The two bows of a pool skimmer need a tie that also carries the lid's latch, the front handle and two sensor housings. In mm from the midplane, forward of midlength and up from the floor: the hulls' walls face each other at 126, with 3.2 holes at 195 and 219 forward, 116 up. Each hole has a ring round it, 2.5 high and 6.9 in bore at its foot, that centres a boss. The walls end at 226 forward; ahead of them the bows are open out to 148 at 110 up, and to 140 at 150 up. The handle is screwed down at 86 to each side, 249 forward, 122 up. A latch 90 wide swings on 3 mm pins at 194 forward, 131 up, over a 6 mm spring at 201.3 that stands from 112 to 130 up. The shut latch's back, at 190.5 forward, needs a stop, and the lid's front skirt, 206 to 208 forward, rests on the beam at 136 up. The housings bolt to a face at 233 forward, at 104/147 and 138/118 (across/up), the latter on a post ending at 252. The sensor in each, 16 across at 121/135, reaches back to 231. Water and leaves pass beneath at 87 up. Lifting the full boat, 6 kg, with a jerk gives 120 N at the handle. Allow for sun and 60,000 a year.

Leaves must pass underneath, so the beam stays shallow: from 110 to 122 mm up, 23 mm clear of the water. It is a channel open below, in ASA with 2.5 mm walls, which the mould's core forms directly.

The handle sits ahead of the end screws. Each side takes 60 N at 42 mm from the middle of its two screws, and over their 24 mm pitch that couple puts 60 x 42 / 24 = 105 N on each, besides 30 N of direct pull. So the ends are kept the full 46.5 mm deep fore and aft, while the middle is only 22.5 mm. Upright webs beside the handle's screws carry its pull back into the ends.

Lugs outside the latch hold its pins, and a well takes the spring's foot. An upstand at each end bears the sensor housings, with a post for the lower screw and an 18 mm hole for the sensor's back. Side slides form the end bosses and pin bores. Slides from ahead form the posts and the upstands' holes.

The part in CadQuery (millimetres):

```python
"""Bow beam. Ties the bows together, and carries the latch, the handle and the horns."""

import math
import cadquery as cq

WALL = 2.5
DRAFT = 1
PIN_DRAFT = 0.55
GAP = 0.3
BOSS, PILOT, CLEAR = 6.6, 2.3, 3.2  # for 2.9 tapping screws
WALL_X = 126
LID_FRONT = 208
LID_SKIRT_Z = 136
BEAM_Z, BEAM_REAR, BEAM_END, UPSTAND_Y = (110, 122), 186, 118, 233
BEAM_SCREWS = ((195, 116), (219, 116))
LATCH_PIVOT = (194, 131)
LATCH_X = 45
LATCH_REAR = 190.5
SPRING_Y = 201.3
SPRING_D = 6
SPRING_Z = (112, 130)
HANDLE_SECTION = [(239, 112.5), (267.5, 112.5), (267, 117, 3), (255, 138, 5), (240, 139.5, 4)]
HANDLE_SCREWS, HANDLE_SEAT_Z, HANDLE_WEB = ((-86, 249), (86, 249)), 122, (93.2, 96.6)
HORN = (121, 135)
HORN_SCREWS = ((104, 147, UPSTAND_Y), (138, 118, 252))  # x, z and the y where the sensor housing's boss meets this part
SENSOR_D = 16


def point(axis, u, v, w):
    return {"x": (w, u, v), "y": (u, w, v), "z": (u, v, w)}[axis]


def lean(degrees):
    return math.tan(math.radians(degrees))


def rectangle(u0, u1, v0, v1, radius=0):
    return [(u0, v0, radius), (u1, v0, radius), (u1, v1, radius), (u0, v1, radius)]


def symmetric(half):
    """A half outline and its mirror image."""
    return half + [(-c[0], *c[1:]) for c in reversed(half) if c[0]]


def corner_ways(corners):
    """Each corner with its radius, and the directions that lead into it and out of it."""
    spots = [cq.Vector(*c[:2]) for c in corners]
    return [(p, c[2] if len(c) > 2 else 0, (p - a).normalized(), (b - p).normalized())
            for c, a, p, b in zip(corners, spots[-1:] + spots, spots, spots[1:] + spots[:1])]


def inset(corners, by):
    """The outline moved inward; outward if by is negative."""
    ways = corner_ways(corners)
    hand = math.copysign(1, sum(a[0].cross(b[0]).z for a, b in zip(ways, ways[1:] + ways[:1])))
    moved = []
    for p, radius, into, out in ways:
        q = p + cq.Vector(-into.y - out.y, into.x + out.x) * (hand * by / (1 + into.dot(out)))
        moved.append((q.x, q.y, radius and max(radius - by * math.copysign(1, hand * into.cross(out).z), 0.3)))
    return moved


def outline(corners, axis, at):
    """The closed wire of lines and arcs."""
    sketch = cq.Workplane({"x": "YZ", "y": "XZ", "z": "XY"}[axis], origin=point(axis, 0, 0, at))
    for i, (p, radius, into, out) in enumerate(corner_ways(corners)):
        half = math.acos(max(-1, min(1, into.dot(out)))) / 2
        run = radius * math.tan(half)
        first = p - into * run
        sketch = sketch.lineTo(first.x, first.y) if i else sketch.moveTo(first.x, first.y)
        if radius:
            middle = p + (out - into).normalized() * (radius / math.cos(half) - radius)
            last = p + out * run
            sketch = sketch.threePointArc((middle.x, middle.y), (last.x, last.y))
    return sketch.close()


def prism(corners, axis, start, end, draft=0):
    """The outline at start, extruded to end; it narrows on the way by the draft."""
    base = outline(corners, axis, start)
    if not draft:
        return base.extrude(start - end if axis == "y" else end - start)  # the XZ plane faces -y
    tip = outline(inset(corners, abs(end - start) * lean(draft)), axis, end)
    return cq.Workplane(obj=cq.Solid.makeLoft([base.val(), tip.val()], True))


def rod(centre, diameter, axis, start, end, draft=0):
    """A boss, pin or hole of that diameter at start."""
    base, length = cq.Vector(*point(axis, *centre, start)), abs(end - start)
    direction = cq.Vector(*point(axis, 0, 0, end - start))
    if not draft:
        return cq.Workplane(obj=cq.Solid.makeCylinder(diameter / 2, length, base, direction))
    return cq.Workplane(obj=cq.Solid.makeCone(diameter / 2, diameter / 2 - length * lean(draft), length, base, direction))


def pilot(centre, axis, start, end, diameter=PILOT):
    """The cored hole for a tapping screw that enters at start."""
    return rod(centre, diameter + 0.15, axis, start, end, PIN_DRAFT)


def both(feature):
    """The feature, and its mirror image on the port side."""
    return feature.mirror("YZ", union=True)


low, top = BEAM_Z
plan = symmetric([(BEAM_END, BEAM_REAR, 3), (BEAM_END, UPSTAND_Y - 0.5), (97, UPSTAND_Y - 0.5), (84, LID_FRONT + 0.5, 8)])
upstand = [(UPSTAND_Y, low), (UPSTAND_Y, 150.5), (UPSTAND_Y - 2.2, 150.5), (UPSTAND_Y - 3, low)]
y, z = LATCH_PIVOT

beam = prism(plan, "z", low, top, 1.5)
for at in BEAM_SCREWS:
    beam = beam.union(both(rod(at, BOSS, "x", WALL_X, BEAM_END - 1.5, -DRAFT)))
beam = (
    beam.cut(prism(inset(plan, WALL), "z", low, top - WALL, 1.5))
    .union(both(prism(upstand, "x", 90, 150).intersect(prism([(99, low), (146, low), (136, 155), (99.8, 155)], "y", 225, 240))))
    .union(prism(symmetric([(98.5, 266), (98.5, UPSTAND_Y - 2), (95.5, UPSTAND_Y - 2), (91, HANDLE_SECTION[0][0])]), "z", low, low + WALL))
    .union(both(prism(rectangle(*HANDLE_WEB, 226, 256), "z", low, top, DRAFT)))  # carry the boat when it is lifted by the handle
)
for at in HANDLE_SCREWS:
    beam = (
        beam.union(rod(at, 11, "z", low + 1, HANDLE_SEAT_Z, DRAFT))
        .cut(rod(at, 7, "z", low, HANDLE_SEAT_Z - WALL, DRAFT))
        .cut(rod(at, CLEAR, "z", low, HANDLE_SEAT_Z))
    )

# The latch's lugs, stop and spring well, and the lid's rests
lug = [(y - 6, top - 1), (y + 7, top - 1), (y + 4, z + 4.5, 3.5), (y - 4.5, z + 4.5, 3.5)]
beam = (
    beam.union(both(prism(lug, "x", 40, 55).intersect(prism(rectangle(LATCH_X + GAP, LATCH_X + GAP + 4.6, 180, 210), "z", top - 1, 140, 0.6))))
    .union(both(prism(rectangle(39, LATCH_X + 1.6, BEAM_REAR + 1.2, LATCH_REAR + 0.2), "z", top - 1, 146, 0.6)))
    .union(prism([(-5.3, SPRING_Y - 5.3, 5), (5.3, SPRING_Y - 5.3, 5), (5.3, LID_FRONT - 1), (-5.3, LID_FRONT - 1)], "z", top - 1, low, DRAFT))
    .cut(rod((0, SPRING_Y), SPRING_D + 0.5, "z", SPRING_Z[0], top, -DRAFT))
    .union(both(prism(rectangle(62, 64.6, 199, LID_FRONT - 0.3), "z", top - 1, LID_SKIRT_Z, DRAFT)))
    .cut(both(rod(LATCH_PIVOT, 3, "x", LATCH_X, LATCH_X + 6)))
)
for at in BEAM_SCREWS:
    beam = beam.cut(both(pilot(at, "x", WALL_X, BEAM_END - WALL - 1)))
for x, height, start in HORN_SCREWS:
    if start > UPSTAND_Y:
        beam = beam.union(both(rod((x, height), BOSS + 0.6, "y", UPSTAND_Y - 1, start, DRAFT)))
    beam = beam.cut(both(rod((x, height), CLEAR, "y", UPSTAND_Y - 4, start, -PIN_DRAFT)))
beam = beam.cut(both(rod(HORN, SENSOR_D + 2, "y", UPSTAND_Y - 4, UPSTAND_Y)))

result = beam
```
